Four arms of a quadcopter frame are held at their roots between the main deck and this part, which forms the belly.

Positions in mm from the frame's centre, y to the nose:
- M3 button screws, heads 5.7 across, at (±23, ±25.5), (±23, ±35.5) and (0, ±23.5), each pulling about 830 N.
- Above it, against the main deck, M3 cap screws with 5.5 heads on a 30.5 square, and M2 screws with 3.8 heads on a 20 square. A key and the heads must pass with this part in place.
- The arms leave at 35 degrees to x. Their inner ends reach the centre lines and lie within x ±19.5 at y = 0 and within y ±33.5 at x = 0; these must be covered.
- At full thrust each inner end pushes outward with about 200 N, in a knock with 1,100 N.
- Room: 100 x 75, open below.
- Mud, damp and knocks. 10,000 a year.

The part has to press on four roots and let tools through, so I make it a flat plate, routed from 3 mm carbon-epoxy. A knock's 1,100 N exceeds one screw's 830 N, so their sharing must be tested.

The outline is 81 x 63 mm. Its rounded corners keep the outermost screw heads about 2 mm inside the edge. The waist is 40 mm wide at the middle, just enough to cover the arms' inner ends at x 19.5. The nose and tail edges are hollowed, since no screw or root needs material there.

Holes of 6.2 mm pass the M3 cap heads and holes of 5.2 mm the M2 heads, so board screws can be changed with the arms clamped. The web between each such pair is only 1.7 mm, the plate's thinnest place. The ten clamp holes are 3.2 mm. A 0.3 mm chamfer all round leads the screws in and takes off the sharp edge.

CAD program (build123d, mm):

```python
"""Clamp plate."""

from build123d import *

CLAMP_T = 3
EDGE = 0.3  # chamfer on the plate's edges: it spares the wiring and leads the screws in
M3_CLEAR = 3.2
STACK = 30.5  # 30.5 x 30.5 board pattern, M3
MINI_STACK = 20  # 20 x 20 board and video transmitter pattern, M2
ARM_SCREWS = [(23, 25.5), (23, 35.5)]
LOCK_Y = 23.5  # the centre-line screws, each between two roots
STACK_ACCESS_D = 6.2  # passes an M3 head
MINI_ACCESS_D = 5.2  # passes an M2 head
WAIST = (13.5, 0, 30)
CLAMP_QUARTER = [(0, 29.5, 28), (31.5, 48, 10), (31.5, 25.5, 13), WAIST]


def both_sides(places):
    return [(side * x, y) for x, y in places for side in (1, -1)]


def square(pitch, y=0):
    return both_sides([(pitch / 2, y + pitch / 2), (pitch / 2, y - pitch / 2)])


def across_x(half):
    """All corners of an outline whose halves mirror each other at x = 0."""
    return half + [(-x, y, r) for x, y, r in reversed(half) if x]


def across_y(half):
    """All corners of an outline whose halves mirror each other at y = 0."""
    return half + [(x, -y, r) for x, y, r in reversed(half) if y]


def outline(corners):
    """A face bounded by straight lines and the arcs that round its corners."""
    with BuildSketch() as sketch:
        with BuildLine():
            FilletPolyline([(x, y) for x, y, _ in corners], radius=[r for _, _, r in corners], close=True)
        make_face()
    face = sketch.face()
    return face if face.normal_at().Z > 0 else -face


def face_edges(part):
    """The edges of a plate's two flat sides."""
    levels = part.edges().group_by(Axis.Z)
    return levels[0] + levels[-1]


ARM_BOLTS = both_sides([(x, end * y) for end in (1, -1) for x, y in ARM_SCREWS])
LOCK_BOLTS = [(0, LOCK_Y), (0, -LOCK_Y)]

blank = outline(across_x(across_y(CLAMP_QUARTER)))
with BuildPart() as plate:
    extrude(blank, CLAMP_T)
    with Locations(ARM_BOLTS + LOCK_BOLTS):
        Hole(M3_CLEAR / 2)
    with Locations(square(STACK)):
        Hole(STACK_ACCESS_D / 2)
    with Locations(square(MINI_STACK)):
        Hole(MINI_ACCESS_D / 2)
    chamfer(face_edges(plate), EDGE)

result = plate.part
```
